Three cables run down the outside of a chip conveyor's incline to its coolant tank: one of 12 mm for the pump and two of 6 mm for a level switch. This part covers them against knocks and splashes along a straight run of about 1.3 m at 61° to the floor, on an upright steel wall 3 mm thick. At the bottom it must end clear of the tank's lids, whose tops lie 1145 mm below the upper end of its centre line. The cables are drawn in after painting and may be replaced later. We need 200 a year.

The wall can serve as the fourth side, so the duct is an open channel of 2 mm S235, laser-cut and bent, 1275 mm long. Outside it measures 32 x 20 mm, which leaves 28 x 18 mm: the three cables side by side take 24 mm.

At 61° the 1275 mm drop by 1115 mm, so the duct ends above the lids. Both ends are open for drawing cables in.

Only the lower leg has a flange, 13 mm wide, which lies on the wall; the upper leg just stands on it. Six tabs, 30 x 3 mm, project from the flange and mark the welds. Short welds there put less heat into the long wall than a full seam, and nothing has to be sealed.

CAD program (CadQuery, mm):

```python
"""Cable duct. Takes the cables of pump and level switch up the incline; its lower leg has a flange, which is welded at six tabs."""

import cadquery as cq

COVER_T = 2
DUCT_L = 1275
DUCT_W = 32
DUCT_H = 20
DUCT_FLANGE = 13
DUCT_TABS, DUCT_TAB = (20, 200, 465, 755, 1015, 1230), (30, 3)

# Bend radii of the folded sheet
INNER_R = COVER_T
OUTER_R = INNER_R + COVER_T

flange_end = -DUCT_W / 2 - DUCT_FLANGE

duct = (
    cq.Workplane("XZ")
    .moveTo(COVER_T, flange_end)
    .vLineTo(-DUCT_W / 2 - INNER_R)
    .tangentArcPoint((INNER_R, INNER_R))
    .hLineTo(DUCT_H - OUTER_R)
    .tangentArcPoint((OUTER_R, OUTER_R))
    .vLineTo(DUCT_W / 2 - OUTER_R)
    .tangentArcPoint((-OUTER_R, OUTER_R))
    .hLineTo(0)
    .vLineTo(DUCT_W / 2 - COVER_T)
    .hLineTo(DUCT_H - COVER_T - INNER_R)
    .tangentArcPoint((INNER_R, -INNER_R))
    .vLineTo(-DUCT_W / 2 + COVER_T + INNER_R)
    .tangentArcPoint((-INNER_R, -INNER_R))
    .hLineTo(OUTER_R)
    .tangentArcPoint((-OUTER_R, -OUTER_R))
    .vLineTo(flange_end)
    .close()
    .extrude(-DUCT_L)
)

tabs = (
    cq.Workplane("YZ")
    .pushPoints([(y, flange_end - DUCT_TAB[1] / 2) for y in DUCT_TABS])
    .rect(*DUCT_TAB)
    .extrude(COVER_T)
)

result = duct.union(tabs)
```
